The control end of a children's leg exerciser needs a lower housing half, under mains parts and a motor.

X runs toward the rail, which starts at X 156; Y is from the middle, Z from the table.

- Upper half: meets at Z 24. Its rim spans X 30 to 172 and Y ±146, with a nose to X 15.5. Inside, the rim has a rebate 1.25 mm wide and 2.15 mm high for a tongue. Its 7 mm screw bosses end at Z 24, at (32,±34), (56,±132) and (148,±132).
- Rail: 126 mm wide, round-sided, underside at Z 5.5, leaving through the back.
- Steel base plate at Z 5.5: M4 screws from below at (50,±44) and (127,±54).
- Openings centred on Z 24. Front: inlet 27.5 x 20 at Y −97, its screws 40 mm apart; switch 19.2 x 13 at Y 74. Back: 15 mm round socket at Y 80.
- Rubber feet 3 mm high.
- Spills must stay out; flame-retardant.
- 600 a year.

A tray with this many openings is best moulded, and 600 a year carries a simple two-part tool. Flame-retardant ABS suits the mains parts inside. The wall is 2.5 mm, with 1.5 degrees of draft.

The seam runs through the centre of inlet, switch and socket, so each half holds half an opening and needs no slide. The straight sides of the inlet, switch and rail openings lean 3 degrees, which lets the mould halves close on each other without scraping.

A tongue 2 mm high and 1.1 mm thick stands on the inner part of the rim, so a spill has to climb over it. It stops short of the openings. At the rail the leaning sides leave a slit, up to 1.2 mm wide at the seam, which would let a spill in to the mains parts. A 3 mm bead of neutral-cure silicone closes it, laid from outside under the rail and up both its sides, and on along the upper half's edge, once the halves are closed. At its widest the slit leaves the bead 1.8 mm of wall to hold on. The bead has to be cut to open the housing, and laid anew afterwards.

The upper bosses end at the seam, so six hollow wells rise from the floor to meet them. Each has a 2.5 mm roof under which a short screw's head sits. Four 4.5 mm floor holes take the base plate's screws. The floor continues under the rail and supports it.

CAD program (build123d, mm):

```python
"""Console bottom."""

from functools import cache
from math import atan2, cos, radians, tan
from build123d import *

WALL = 2.5
FOOT_H = 3
FLOOR = FOOT_H + WALL  # the rail and the base plate lie on this level
TOP_DRAFT, BOTTOM_DRAFT = 3, 1.5
SHUT_OFF = 3  # the sides of the openings on a seam lean this much, for the mould's halves to shut on
CONSOLE_SEAM = 24
WING_FRONT, WING_BACK, WING_Y = 30, 172, 146
CONSOLE_BACK = 132  # the back end of the outline whose front forms the nose; it lies inside the tray
TONGUE_H = 2
TONGUE_T = 1.1
CONSOLE_WINGS = [(WING_FRONT, -WING_Y, 24), (WING_BACK, -WING_Y, 28), (WING_BACK, WING_Y, 28), (WING_FRONT, WING_Y, 24)]
CONSOLE_HUMP = [(13, 0, 110), (29, -75, 38), (CONSOLE_BACK, -75, 10), (CONSOLE_BACK, 75, 10), (29, 75, 38)]
CONSOLE_POSTS = [(x, side * y) for x, y in ((32, 34), (56, 132), (148, 132)) for side in (-1, 1)]
CONSOLE_FIXINGS = [(x, y) for x, half in ((50, 44), (127, 54)) for y in (-half, half)]
INLET_Y, INLET_PITCH, INLET_CUT = -97, 40, (27.5, 20)  # IEC 60320 C14, screw flange
ROCKER_Y, ROCKER_CUT = 74, (19.2, 13)
LEAD_Y = 80
SOCKET_RIM = 15
RAIL_START = 156
RAIL_Y = 63
RAIL_H = 34
RAIL_MID, RAIL_TOP = FLOOR + RAIL_H / 2, FLOOR + RAIL_H
RIDGE_TOP = 43
RIDGE_Y = 24
BASE = (Align.CENTER, Align.CENTER, Align.MIN)


def outline(corners, inset=0.0):
    """A face through corners (x, y, radius), listed anticlockwise, with every edge moved in by inset."""
    turns = []
    for k, (x, y, r) in enumerate(corners):
        here = Vector(x, y)
        come, go = (here - Vector(*corners[k - 1][:2])).normalized(), (Vector(*corners[(k + 1) % len(corners)][:2]) - here).normalized()
        turn = atan2(come.cross(go).Z, come.dot(go))
        here += Vector(-come.Y - go.Y, come.X + go.X).normalized() * (inset / cos(turn / 2))
        lead = max(r - inset * (1 if turn > 0 else -1), min(r, 0.6)) * abs(tan(turn / 2)) if r else 0
        turns.append((here - come * lead, come, here + go * lead))
    edges = []
    for k, (start, way, end) in enumerate(turns):
        if (end - start).length > 1e-6:
            edges.append(Edge.make_tangent_arc(start, way, end))
        edges.append(Edge.make_line(end, turns[(k + 1) % len(turns)][0]))
    return Face(Wire(edges))


def turned(profile):
    """The solid of a half section of points (radius, z)."""
    with BuildPart() as p:
        with BuildSketch(Plane.XZ):
            Polygon(*profile, align=None)
        revolve(axis=Axis.Z)
    return p.part


def post(d, z0, z1, draft):
    """A drafted round post that is d across at z0 and widens toward z1."""
    return turned([(0, z0), (d / 2, z0), (d / 2 + abs(z1 - z0) * tan(radians(draft)), z1), (0, z1)])


def key_shape(size, grow=0.0):
    w, h = size[0] + 2 * grow, size[1] + 2 * grow
    with BuildSketch() as s:
        Circle(w / 2) if w == h else SlotOverall(w, h)
    return s.face()


def slab(corners, height, draft, edge, inset):
    """A drafted body on z = 0 with a rounded top edge; with inset, the room inside its wall."""
    with BuildPart() as p:
        extrude(outline(corners, inset), height - inset, taper=draft)
        fillet(p.edges().group_by(Axis.Z)[-1], edge - inset)
    return p.part


def tray(outlines, seam, inset):
    """The body of a bottom shell, which hangs from its seam."""
    first, second = (slab(corners, seam - FOOT_H, BOTTOM_DRAFT, 3.2, inset) for corners in outlines)
    return Pos(0, 0, seam) * (first + second).mirror(Plane.XY)


@cache
def console_bottom_body(inset=0.0):
    return tray((CONSOLE_WINGS, CONSOLE_HUMP), CONSOLE_SEAM, inset)


def across(face, x0, x1):
    """A face drawn in (y, z), run along x."""
    return Solid.extrude(Plane.YZ.offset(x0) * face, (x1 - x0, 0, 0))


def rail_notch(seam, side, x0, x1):
    """The notch that the rail passes in a top (side 1) or bottom (side -1) shell."""
    if side < 0:
        low, top = RAIL_Y + 0.2, RAIL_MID + 5
        high = low + (top - FLOOR) * tan(radians(SHUT_OFF))
        return across(outline([(high, top, 0), (-high, top, 0), (-low, FLOOR, 16.5), (low, FLOOR, 16.5)]), x0, x1)
    half = [(RAIL_Y + 1.2, seam - 2, 0), (RAIL_Y + 0.2, RAIL_TOP + 0.3, 15.5), (RIDGE_Y + 4, RAIL_TOP + 0.3, 0), (RIDGE_Y + 0.5, RIDGE_TOP + 0.3, 0), (11.3, RIDGE_TOP + 0.3, 0), (11, RIDGE_TOP + 1.5, 0)]
    return across(outline(half + [(-y, z, r) for y, z, r in half[::-1]]), x0, x1)


def console_tongue(play=0.0):
    """The tongue on the console's seam, which stops short of the openings; with play, the rebate that takes it."""
    with BuildPart() as p:
        for inset, taper, mode in ((WALL - TONGUE_T - play, TOP_DRAFT, Mode.ADD), (WALL + 4 * play, 0, Mode.SUBTRACT)):
            for corners in (CONSOLE_WINGS, CONSOLE_HUMP):
                extrude(outline(corners, inset), TONGUE_H + play, taper=taper, mode=mode)
        for x, y, width in ((WING_FRONT, INLET_Y, INLET_PITCH + 8), (WING_FRONT, ROCKER_Y, ROCKER_CUT[0] + 5), (WING_BACK, 0, 2 * RAIL_Y + 14), (WING_BACK, LEAD_Y, 24)):
            with Locations((x, y)):
                Box(12, width - 4 * play, 10, mode=Mode.SUBTRACT)
    return Pos(0, 0, CONSOLE_SEAM) * p.part


def console_openings(out=1):
    """The openings on the console's seam, each drafted toward both shells; out is how far they run on outside the wall."""
    cuts = []
    for y, (w, h) in ((INLET_Y, INLET_CUT), (ROCKER_Y, ROCKER_CUT)):
        lean = h / 2 * tan(radians(SHUT_OFF))
        points = [(-w / 2, -h / 2), (w / 2, -h / 2), (w / 2 + lean, 0), (w / 2, h / 2), (-w / 2, h / 2), (-w / 2 - lean, 0)]
        cuts.append(across(outline([(y + a, CONSOLE_SEAM + b, 0) for a, b in points]), WING_FRONT - out, WING_FRONT + 5))
    cuts += [across(Pos(INLET_Y + y, CONSOLE_SEAM) * key_shape((3.4, 3.4)), WING_FRONT - out, WING_FRONT + 4) for y in (-INLET_PITCH / 2, INLET_PITCH / 2)]
    return cuts + [across(Pos(LEAD_Y, CONSOLE_SEAM) * key_shape((SOCKET_RIM, SOCKET_RIM), 0.2), WING_BACK - 5, WING_BACK + out)]


def screw_wells(places, seam):
    """The wells of a bottom shell, and the room for the screws in them."""
    solid = post(11.6, seam, FLOOR - 0.5, 1.5)
    room = post(7.4, seam - WALL, FOOT_H - 1, 1.5) + post(3.9, seam + 1, seam - WALL - 1, 0.5)
    return [Pos(x, y) * solid for x, y in places], [Pos(x, y) * room for x, y in places]


wells, rooms = screw_wells(CONSOLE_POSTS, CONSOLE_SEAM)
with BuildPart() as p:
    add(console_bottom_body())
    add(console_bottom_body(WALL), mode=Mode.SUBTRACT)
    add([rail_notch(CONSOLE_SEAM, -1, RAIL_START - 1, WING_BACK + 1), *console_openings()], mode=Mode.SUBTRACT)  # a silicone bead seals the rail's notch at assembly
    add([console_tongue(), *wells])
    add(rooms, mode=Mode.SUBTRACT)
    with Locations(*CONSOLE_FIXINGS):
        Cylinder(2.25, FLOOR + 1, align=BASE, mode=Mode.SUBTRACT)

result = p.part
```
